A toy robot's shin is a flared, hollow cover that links thigh and boot. Design its outer half for the right leg.

Axes (mm): y backward from the hip, z up from the floor, u outward from the leg's seam.

- Thigh: its tongue has an 8.0 hole at the knee, (-5, 63), and an outer face at u = 16.3. The thigh enters from above and needs room from y = -20.9 to 16.6 at z = 71.5.
- Boot: an 8.0 hole at the ankle, (-9, 29.5), in a wall whose outer face is near u = 21.
- The inner half has 2.6 holes on both axes.
- A link 1.2 thick, from u = -4.2 to -3.0, turns on a 3 × 12 dowel at (10, 61).
- Round trim discs, 20 across at the knee and 18 at the ankle, sit at u = 21.5 and 24.5. Each has two 2.4 studs, 7.1 before and behind its centre.
- A trim plate, 33 × 18, straddles the front seam at (-28.9, 58.6), leaning back 13°. Two tabs, 6 wide and 1.4 thick, lie 3.3 behind its face and reach 1.5 past its upper and lower edges.
- A child pulls the sole sideways with 20 N, 56 below the knee.

100,000 a year.

The shin needs two pivots and two fixings, and both can lie on the same axes. Its screw posts are therefore the knee and ankle pins: 7.6 mm posts that turn in the 8 mm holes of thigh and boot, each with a 2.3 mm screw up its middle. That saves two loose pins.

Outside each joint the post widens to a 10.4 mm shoulder, which keeps the thigh and boot from sliding outward. The sideways pull tilts the shin with 20 × 56 = 1,120 N mm. The knee's two posts take that in the thigh's walls, 31 mm apart, as only 36 N, up on one and down on the other; the shoulder takes just the 20 N itself.

The link's post reaches across the seam to u = -2.8, 0.2 mm from the link. Its bore steps down to stop the dowel's end.

The shell is injection-moulded ABS with a 1.8 mm wall. Raised seats carry the discs, whose studs are heat-staked inside, and the thick posts are cored from under them. A notch with keeper blocks traps the front plate when the halves close.

The model, in build123d:

```python
"""Right shin outer. X is the brief's y, and Y its z. The left half is drawn first, with Z = u; the mirrored result has Z = -u."""

import functools
import math
from bisect import bisect
from itertools import accumulate
from typing import NamedTuple
from build123d import *

class Form(NamedTuple):
    """A sculpted body. A row is (station, rim from, rim to, height above the seam, depth below it, fullness at each rim, place of the crown).
    An end is (length over which it closes, fullness, corner radius at each rim)."""

    rows: tuple
    start: tuple
    end: tuple
    along: str = "y"
    fullness_below: float = 0
    shoulders: float = 0
    step: float = 3.5


LIMB_WALL = 1.8
SHELL_DRAFT, RIB_DRAFT, PIN_DRAFT, STRAIGHT_PIN = 2.0, 0.6, 0.55, 5.9
PLAY = 0.2
BOSS_D, PILOT_D, CLEAR_D, WELL_D, WELL_BORE, WELL_FLOOR, SPIGOT = 4.8, 1.8, 2.6, 7.6, 5.0, 1.8, 1.2
STUD_HOLE = 2.6
STAKE_D = 4.6
TAB_W, TAB_T, TAB_L = 6.0, 1.4, 1.5  # tabs of the trim
KNEE = (-5, 63)
ANKLE = (-9, 29.5)
KNEE_LEVER = (15, -2)
KNEE_PIN = (KNEE[0] + KNEE_LEVER[0], KNEE[1] + KNEE_LEVER[1])
SHIN = Form(
    rows=(
        (2, -38, 23, 24.8, 24.8, 4.6, 4.6, 0.5),
        (20, -38, 23, 24.5, 24.5, 4.6, 4.6, 0.5),
        (34, -38, 22, 23.7, 23.7, 4.6, 4.6, 0.5),
        (42, -36, 21.6, 22.8, 22.8, 4.6, 4.6, 0.5),
        (49, -30.5, 19, 21.8, 21.8, 4.6, 4.6, 0.5),
        (56, -27.8, 18, 21.2, 21.2, 4.6, 4.6, 0.5),
        (66, -25.8, 18, 21, 21, 4.6, 4.6, 0.5),
        (76.5, -23.5, 18.5, 20.8, 20.8, 4.6, 4.6, 0.5),
    ),
    start=(5, 2, 4, 4), end=(5, 2.3, 4.5, 4.5), step=3,
)
PIN_D = 3
LINK_T = 1.2
KNEE_LINK_U = -4.2
LINK_POST_D = 6
LINK_DOWEL = (PIN_D, 12)
SKIRT_CUT = ((-45, 42), (-30, 42, 5), (-22, 24, 6), (-19, 11, 6), (8, 11, 6), (14, 30, 6), (18, 38.5, 3), (30, 38.5), (30, -2), (-45, -2))
THIGH_MOUTH = ((0, -20.9), (16.8, -20.2, 8), (16.8, 15.9, 8), (0, 16.6))  # outward, y
KNEE_DISC, ANKLE_DISC = (20, 21.5), (18, 24.5)  # diameter, seat
KNEE_BOSS, ANKLE_BOSS = (23, 25), (19, 26.5)  # diameter, height
DISC_STUDS = ((7.1, 0), (-7.1, 0))
DISC_STAKE = -1.9
KNEE_CHEEK = 16.7
ANKLE_CHEEK = 21.4


class Inlay(NamedTuple):
    """A red plate that lies across a seam: its middle (y, z), how far it looks up, half its outline, its radii across and along the seam, the depth of its tabs, and its raised frame (half width, half height, windows across, windows along)."""

    centre: tuple
    tilt: float
    half: tuple
    radii: tuple
    tab: float
    frame: tuple


KNEE_PLATE = Inlay((-28.9, 58.6), 13, ((0, -8.9), (16.6, -8.6, 1.5), (16.6, 7.6, 4), (0, 8.9)), (62, 300), 3.3, (11.5, 5.8, 7, 1))


def sin(degrees):
    return math.sin(math.radians(degrees))


def cos(degrees):
    return math.cos(math.radians(degrees))


def tan(degrees):
    return math.tan(math.radians(degrees))


def row_at(rows, station):
    """The row at a station, on curves that pass through the given rows and never overshoot them."""
    k = min(max(bisect([r[0] for r in rows], station) - 1, 0), len(rows) - 2)
    span = rows[k + 1][0] - rows[k][0]
    t = min(max((station - rows[k][0]) / span, 0), 1)

    def rate(i, j):
        i = min(max(i, 0), len(rows) - 2)
        return (rows[i + 1][j] - rows[i][j]) / (rows[i + 1][0] - rows[i][0])

    def slope(i, j):
        a, b = rate(i - 1, j), rate(i, j)
        return 2 * a * b / (a + b) * span if a * b > 0 else 0

    return [(1 - t) ** 2 * ((1 + 2 * t) * rows[k][j] + t * slope(k, j)) + t * t * ((3 - 2 * t) * rows[k + 1][j] + (t - 1) * slope(k + 1, j)) for j in range(1, 8)]


@functools.cache
def hull(form, side, inset=0.0, seam=0.0):
    """The half of a form above (1) or below (-1) its seam, smaller all round by inset, and reaching past the seam by seam."""
    first, last, under = form.rows[0][0] + inset, form.rows[-1][0] - inset, 2.0

    def profile(station):
        near = [(row_at(form.rows, station + inset * sin(a)), inset * cos(a)) for a in range(-60, 61, 15)]
        inner, outer = (min, max) if inset > 0 else (max, min)
        low, high = outer(r[0] + d for r, d in near), inner(r[1] - d for r, d in near)
        height = inner(r[2 if side > 0 else 3] - d for r, d in near) + under
        for gap, (length, full, *corners) in ((station - first, form.start), (last - station, form.end)):
            height *= (1 - max(1 - max(gap, 0) / (length - inset), 0) ** full) ** (1 / full)
            cut = [r - math.sqrt(max(r * r - max(r - gap, 0) ** 2, 0)) for r in (max(c - inset, 1) for c in corners)]
            low, high = low + cut[0], high - cut[1]
        return station, low, high, max(height, 0.3)

    def section(station, low, high, height):
        *fullness, crown = row_at(form.rows, station)[4:]
        crown = low + crown * (high - low)
        points = []
        for rim, full, turns in zip((low, high), fullness, (range(6), range(6, -1, -1))):
            k = (8 * 0.5 ** (1 / (form.fullness_below if side < 0 and form.fullness_below else full)) - 4) / 3
            for t in (i / 6 for i in turns):
                out, up = ((1 - u) ** 3 + 3 * u * (1 - u) ** 2 + 3 * k * u * u * (1 - u) for u in (t, 1 - t))
                z = height * up - under
                lean = tan(SHELL_DRAFT) * z
                a = crown + (rim - crown - math.copysign(lean, rim - crown)) * out
                s = station - lean * (2 * station - first - last) / (last - first)
                s += form.shoulders * (a / form.rows[-1][2]) ** 2 * max(1 - (last - station) / form.end[0], 0) ** 2
                points.append((s, a, z * side) if form.along == "x" else (a, s, z * side))
        return Wire([Edge.make_spline(points, parameters=list(range(13)))])

    eased = [(1 - cos(180 * (1 - cos(180 * k / 240)) / 2)) / 2 for k in range(241)]
    fine = [profile(first + (last - first) * t) for t in eased]
    run = [0, *accumulate(math.hypot(b[0] - a[0], max(abs(v - u) for u, v in zip(a[1:], b[1:]))) for a, b in zip(fine, fine[1:]))]
    count = round(run[-1] / form.step)
    sections = []
    for reach in (run[-1] * k / count for k in range(count + 1)):
        i = min(bisect(run, reach) - 1, len(run) - 2)
        t = (reach - run[i]) / (run[i + 1] - run[i])
        sections.append(section(*(u + (v - u) * t for u, v in zip(fine[i], fine[i + 1]))))
    skin = max(Shell.make_loft(sections).face().split(Plane.XY.offset(-seam * side), keep=Keep.ALL), key=lambda face: face.area)
    return Solid(Shell([skin, Face(skin.outer_wire())])).fix()


def outline(corners, grow=0.0, z=0.0):
    """A closed wire through corners (x, y) or (x, y, radius), larger all round by grow."""
    points = [Vector(c[0], c[1], z) for c in corners]
    hand = math.copysign(1, sum(a.cross(b).Z for a, b in zip(points, points[1:] + points[:1])))
    bends = []
    for before, here, after, corner in zip(points[-1:] + points[:-1], points, points[1:] + points[:1], corners):
        come, go = (here - before).normalized(), (after - here).normalized()
        turn = math.atan2(come.cross(go).Z, come.dot(go))
        here += (come + go).cross(Vector(0, 0, hand)) * (grow / (1 + come.dot(go)))
        radius = max(corner[2] + grow * hand * math.copysign(1, turn), 0.2) if corner[2:] and corner[2] else 0
        lead = radius * math.tan(abs(turn) / 2)
        bends.append((here - come * lead, here + (go - come).normalized() * radius * (1 / math.cos(turn / 2) - 1), here + go * lead, radius))
    edges = []
    for (begin, middle, finish, radius), following in zip(bends, bends[1:] + bends[:1]):
        edges += [Edge.make_three_point_arc(begin, middle, finish)] if radius else []
        edges.append(Edge.make_line(finish, following[0]))
    return Wire(edges)


def prism(corners, tip, root, draft=RIB_DRAFT, grow=0.0, at=None):
    """An outline drawn along Z. It has its size at the level at (else at its tip), and widens toward its root."""
    slope, at = tan(draft) * math.copysign(1, root - tip), tip if at is None else at
    if not draft:
        return Solid.extrude(Face(outline(corners, grow, tip)), Vector(0, 0, root - tip))
    return Solid.make_loft([outline(corners, grow + slope * (z - at), z) for z in (tip, root)], ruled=True)


def post(place, d, tip, root, draft=RIB_DRAFT):
    """A round boss or core pin along Z: d across at its tip, wider toward its root."""
    base, length = Plane((*place, tip), x_dir=(0.6, 0.8, 0), z_dir=(0, 0, root - tip)), abs(root - tip)
    return Solid.make_cone(d / 2, d / 2 + length * tan(draft), length, base) if draft else Solid.make_cylinder(d / 2, length, base)


def block(x0, x1, y0, y1, z0, z1):
    return Solid.make_box(abs(x1 - x0), abs(y1 - y0), abs(z1 - z0), Plane((min(x0, x1), min(y0, y1), min(z0, z1))))


def rect(x0, x1, y0, y1, radius=0):
    return [(x0, y0, radius), (x1, y0, radius), (x1, y1, radius), (x0, y1, radius)]


def flipped(corners, hand=-1):
    return [(hand * c[0], *c[1:]) for c in corners]


def both(half):
    """A whole outline from its +X half."""
    return [*half, *flipped([c for c in reversed(half) if c[0]])]


def common(first, second):
    """What two solids share."""
    return Compound(first.intersect(second).solids())


def turned(profile, plane=Plane.XY, angle=360):
    """A profile of (radius, height) turned about a plane's normal, starting from its X."""
    section = Face(Wire.make_polygon([plane.from_local_coords((r, 0, z)) for r, z in profile]))
    return Solid.revolve(section, angle, Axis(plane.origin, plane.z_dir))


def hole(place, d, mouth, bottom, lead=0.35, tapered=False):
    """A cored hole along Z with a lead-in at its mouth; a deep one always narrows toward its bottom."""
    plane, depth = Plane((*place, mouth), x_dir=(0.6, 0.8, 0), z_dir=(0, 0, bottom - mouth)), abs(bottom - mouth)
    taper = depth * tan(PIN_DRAFT) if tapered or depth > STRAIGHT_PIN else 0
    return turned([(0, -0.1), (d / 2 + lead + 0.1, -0.1), (d / 2, lead), (d / 2 - taper, depth), (0, depth)], plane)


def pillars(places, side, d):
    """Screw bosses or wells from the seam to the wall on that side."""
    return [post(place, d, -side, 45 * side) for place in places]


def spigots(places):
    """The collars by which a lower half's wells find the upper half's bosses."""
    return [post(place, WELL_D - 0.5, SPIGOT, -0.5) for place in places]


def screw_ways(places):
    """The boss's socket and the screw's way through the floor of each well."""
    radius = BOSS_D / 2 + 0.12
    profile = [(0, SPIGOT + 0.1), (radius + 0.4, SPIGOT + 0.1), (radius, SPIGOT - 0.3), (radius, 0), (CLEAR_D / 2, 0), (CLEAR_D / 2, -WELL_FLOOR - 0.2), (0, -WELL_FLOOR - 0.2)]
    return [turned(profile, Plane((*place, 0))) for place in places]


def counterbores(places):
    return [post(place, WELL_BORE, -WELL_FLOOR, -45) for place in places]


def pilots(places, depth):
    return [hole(place, PILOT_D, 0, depth) for place in places]


def keepers(seat, half_height, depth):
    """The blocks in a half shell that take the trim plate's tabs; the seat's X is the shell's pull."""
    frame = seat * Location(Plane.YZ)
    return [frame * prism(rect(way * (half_height + 0.3), way * (half_height + TAB_L + 1.3), -depth - TAB_T - 1.5, 3), -1, 25) for way in (1, -1)]


def tab_slots(seat, half_height, depth):
    gap = 0.1
    reaches = ((TAB_L + gap, -depth + gap), (2 * gap, -depth + min(depth - 1.6, 4.2) + gap))
    return [seat * block(-1, TAB_W / 2 + gap, way * (half_height - 1), way * (half_height + out), -depth - TAB_T - gap, top) for way in (1, -1) for out, top in reaches]


def inlay_seat(inlay, side=1):
    return Location(Plane((*inlay.centre, 0), x_dir=(0, 0, side), z_dir=(-cos(inlay.tilt), sin(inlay.tilt), 0)))


def inlay_window(inlay, side):
    """The notch that takes a plate, and the slots for its tabs."""
    window = inlay_seat(inlay, -1) * prism(both(inlay.half), 4, -inlay.tab - TAB_T - 1.5, 0, grow=0.15)
    return [window, *tab_slots(inlay_seat(inlay, side), inlay.half[-1][1], inlay.tab)]


def inlay_keepers(inlay, side):
    return keepers(inlay_seat(inlay, side), inlay.half[-1][1], inlay.tab)


def post_face(link_u, side):
    return link_u - PLAY if side < 0 else link_u + LINK_T + PLAY


def link_post(place, link_u, side):
    """A link's lower pivot is a steel dowel, which stands in one of these on each half."""
    return post(place, LINK_POST_D, post_face(link_u, side), 30 * side, 1.2)


def dowel_seat(place, link_u, side, bottom):
    """The bore narrows to the dowel's size at a step, on which its end stops; beyond it the post is cored."""
    step = link_u + LINK_T / 2 + side * (LINK_DOWEL[1] / 2 + 0.1)
    return [hole(place, LINK_DOWEL[0] + 0.1, post_face(link_u, side), step, 0.3, tapered=True), hole(place, LINK_DOWEL[0] - 0.6, step - 0.5 * side, bottom * side, 0.05, tapered=True)]


def reaching(solid, side):
    """What of a post stands across the seam."""
    return common(solid, block(-80, 40, 0, 130, 0.3 * side, -30 * side))


DISCS = ((KNEE, KNEE_DISC), (ANKLE, ANKLE_DISC))


def disc_stakes():
    """Where the discs' studs come through the shin, and the level of the seats for their heads."""
    return [((y + u, z + v), seat + DISC_STAKE) for (y, z), (_, seat) in DISCS for u, v in DISC_STUDS]


def shin_cuts(side):
    mouth = Location(Plane((0, 71.5, 0), x_dir=(0, 0, 1), z_dir=(0, 1, 0))) * prism(both(THIGH_MOUTH), 0, 10, 0)
    cavity = [prism(SKIRT_CUT, -side, 35 * side, 1, at=0)]
    if side > 0:
        cavity += [turned([(0, 14.2), (1.2, 14.2), (1.3, seat - 3.3), (1.95, seat - 3.3), (2.1, seat + 1), (0, seat + 1)], Plane((*place, 0), x_dir=(0.6, 0.8, 0), z_dir=(0, 0, 1))) for place, (_, seat) in DISCS]
        cavity += [post(place, STUD_HOLE, seat - 0.2, 30, 0) for place, seat in disc_stakes()]
    else:
        cavity += counterbores([KNEE, ANKLE])
    return cavity, [mouth, *inlay_window(KNEE_PLATE, side)]


def shin_half(side):
    """Its two screw posts are the pivots of knee and ankle."""
    pivots = ((KNEE, KNEE_CHEEK), (ANKLE, ANKLE_CHEEK))
    with BuildPart() as shell:
        add(hull(SHIN, side))
        if side > 0:
            add([post(place, d + 0.6, seat, 16, 12) for place, (d, seat) in DISCS])
        else:
            add([turned([(0, -16), (d / 2, -16), (d / 2 - 0.3, 3 - top), (d / 2 - 1.2, 1 - top), (d / 2 - 3, -top), (0, -top)], Plane((*place, 0))) for place, (d, top) in ((KNEE, KNEE_BOSS), (ANKLE, ANKLE_BOSS))])
        with BuildPart(mode=Mode.SUBTRACT):
            add(hull(SHIN, side, LIMB_WALL, 0.5))
            if side < 0:
                add([post(place, d - 5.5, LIMB_WALL - top, -16, 8) for place, (d, top) in ((KNEE, KNEE_BOSS), (ANKLE, ANKLE_BOSS))])
            add([post(place, 10.4, side * cheek, side * 30, 1) for place, cheek in pivots], mode=Mode.SUBTRACT)
            if side > 0:
                add([*(post(place, WELL_D, cheek - 4, 30, 1) for place, cheek in pivots), *pillars([KNEE, ANKLE], 1, BOSS_D)], mode=Mode.SUBTRACT)
            else:
                add([post(place, WELL_D - 0.35, 1, -30) for place, _ in pivots], mode=Mode.SUBTRACT)
            add([link_post(KNEE_PIN, KNEE_LINK_U, side), *inlay_keepers(KNEE_PLATE, side)], mode=Mode.SUBTRACT)
        for cuts in shin_cuts(side):
            add(cuts, mode=Mode.SUBTRACT)
        if side > 0:
            add(reaching(link_post(KNEE_PIN, KNEE_LINK_U, 1), 1))
            add([*pilots([KNEE, ANKLE], 13), *dowel_seat(KNEE_PIN, KNEE_LINK_U, 1, 17)], mode=Mode.SUBTRACT)
            add([post(place, STAKE_D + 0.4, seat, seat - 5, 1) for place, seat in disc_stakes()], mode=Mode.SUBTRACT)
        else:
            add(spigots([KNEE, ANKLE]))
            add([*screw_ways([KNEE, ANKLE]), *dowel_seat(KNEE_PIN, KNEE_LINK_U, -1, 17)], mode=Mode.SUBTRACT)
    return shell.part


@functools.cache
def make_left_shin_outer():
    return shin_half(1)


part = make_left_shin_outer()
plane = Plane.XY

with BuildPart() as other:
    add(part)
    mirror(about=plane, mode=Mode.REPLACE)

result = other.part
```
